- Suspension arm that joins a rover's hub motor to its chassis and swings ±10°.
- Datum: pivot axis and motor mounting plane. x runs to the axle, y up, z outboard.
- Pivot: a 20 mm pin in two flanged bushes, 23 mm outside. Between their flanges there is room from z = 0 to -38.
- Motor at x = 160: 24 mm spigot, six M6 threads on a 76 mm circle, the first 30° from x, and a 21 mm plug at x = 127.
- Strut: M8 eye at (207, 35), centred at z = -23.5. Its 24 mm tube runs back along y = 35.
- An 8 mm stop pin at (-48.1, -30.7) reaches outboard to a fixed plate.
- Worst bump: 1.3 kN upward at the wheel, z = 79.5; 5.9 kN along the strut.
- Mud and rain. 40 a year of this hand.

The strut sets the thickness. Its tube comes within 11.5 mm of the motor plane, so the plate is 10 mm thick and clears it by 1.5 mm. For the same reason the motor's screw heads lie in counterbores 3.5 mm deep.

The strut also pushes 18.5 mm off the plate's middle: 5.9 kN x 18.5 mm = 109 N m of sideways bending. A 12 mm rib therefore runs from the stop pin past the pivot toward the axle and deepens the section there to 22 mm.

I mill it from 6061-T6, which needs no tooling for 40 a year and takes anodising against the mud. The pivot boss uses the full 38 mm, which spreads the bushes against the wheel's overhang. The outline follows tangents between a 47 mm radius at the motor, 22 mm at the pivot and small ends at strut and stop pin. A 5 mm boss lengthens the strut screw's thread.

The part in build123d (millimetres):

```python
"""Arm. Front right and rear left. x from the pivot to the axle, z outward from the plate's inner face: the motor mounting plane is z = 10 here."""

import math
from build123d import *

CLEAR = {2: 2.4, 3: 3.4, 4: 4.5, 5: 5.5, 6: 6.6, 8: 9}
LEAD_IN = 0.4  # chamfer at both mouths of the bush bore and at the motor's spigot hole
PRESS = 0.03
TYRE_D = 235
AXLE_Z = TYRE_D / 2
ARM_L = 160
ARM_T = 10
PIVOT_Z = 171
ARM_DROOP = math.degrees(math.asin((PIVOT_Z - AXLE_Z) / ARM_L))
ARM_BOSS_D, ARM_BOSS_H, ARM_ROOT_R, ARM_END_R = 36, 28, 22, 47
BUSH_OD = 23
TAIL_R = 57
TAIL_DIP = 13
STOP_PIN_D = 8
ARM_RIB_H, TAIL_RIB_R, ARM_RIB_END = 12, 9, ((98, 0), 9)  # a rib runs from the stop pin past the pivot's boss toward the axle
DAMPER_EAR = (207, 35)  # lower eye, along and across the arm
EAR_D, EAR_BOSS_H = 22, 5  # the boss lengthens the lower eye's thread
MOTOR_COUNTERBORE = (11, 3.5)  # the motor's screws lie sunk under the strut
MOTOR_PILOT_D = 24
MOTOR_PCD = 76
MOTOR_LEAD_R = 33
MOTOR_PLUG_D = 21
DOWN = (Align.CENTER, Align.CENTER, Align.MAX)


def polar(radius, angles):
    return [(radius * math.cos(math.radians(a)), radius * math.sin(math.radians(a))) for a in angles]


def circle_of(pcd, count, first=0):
    return polar(pcd / 2, [first + 360 * k / count for k in range(count)])


def under(points, z):
    return [Location((x, y, z), (180, 0, 0)) for x, y in points]


def hole(d, depth, lead_in=0):
    Cylinder(d / 2, depth, align=DOWN, mode=Mode.SUBTRACT)
    if lead_in:
        Cone(d / 2, d / 2 + lead_in, lead_in, align=DOWN, mode=Mode.SUBTRACT)


def link_outline(a, ra, b, rb):
    """Two circles and the tangents between them."""
    turn, lean = math.degrees(math.atan2(b[1] - a[1], b[0] - a[0])), math.degrees(math.acos((ra - rb) / math.dist(a, b)))
    (a0, a1), (b0, b1) = ([(c[0] + x, c[1] + y) for x, y in polar(r, (turn - lean, turn + lean))] for c, r in ((a, ra), (b, rb)))
    with BuildSketch(mode=Mode.PRIVATE) as shape:
        Polygon(a0, b0, b1, a1, align=None)
        for centre, r in ((a, ra), (b, rb)):
            with Locations(centre):
                Circle(r)
    return shape.sketch


TAIL = polar(TAIL_R, [180 + TAIL_DIP + ARM_DROOP])[0]

axle = (ARM_L, 0)
with BuildPart() as arm:
    with BuildSketch() as plan:
        add([link_outline((0, 0), ARM_ROOT_R, axle, ARM_END_R), link_outline((0, 0), ARM_ROOT_R, TAIL, 10), link_outline(axle, ARM_END_R, DAMPER_EAR, EAR_D / 2)])
        crotch = [v for v in plan.vertices() if v.X < 40 and v.Y < -ARM_ROOT_R * 0.9 and abs(v.X) < 15]
        fillet(crotch, 12)
    extrude(amount=ARM_T)
    with BuildSketch() as rib:
        add([link_outline((0, 0), ARM_BOSS_D / 2 + 1, *end) for end in ((TAIL, TAIL_RIB_R), ARM_RIB_END)])
        fillet([v for v in rib.vertices() if v.Y < -ARM_BOSS_D / 2 and abs(v.X) < 15], 12)
    extrude(amount=-ARM_RIB_H)
    Cylinder(ARM_BOSS_D / 2, ARM_BOSS_H, align=DOWN)
    with Locations(DAMPER_EAR):
        Cylinder(EAR_D / 2, EAR_BOSS_H, align=DOWN)
    with Locations((0, 0, ARM_T), *under([(0, 0)], -ARM_BOSS_H)):
        hole(BUSH_OD, ARM_T + ARM_BOSS_H, LEAD_IN)
    with Locations((ARM_L, 0, ARM_T)):
        hole(MOTOR_PILOT_D, ARM_T, LEAD_IN)
        with Locations(*circle_of(MOTOR_PCD, 6, 30)):
            hole(CLEAR[6], ARM_T)
        with Locations(*under(circle_of(MOTOR_PCD, 6, 30), -ARM_T)):
            hole(*MOTOR_COUNTERBORE)
    for d, point in ((MOTOR_PLUG_D + 1, (ARM_L - MOTOR_LEAD_R, 0)), (8, DAMPER_EAR), (STOP_PIN_D - PRESS, TAIL)):
        with Locations((*point, ARM_T)):
            hole(d, ARM_T + ARM_BOSS_H)

result = arm.part
```
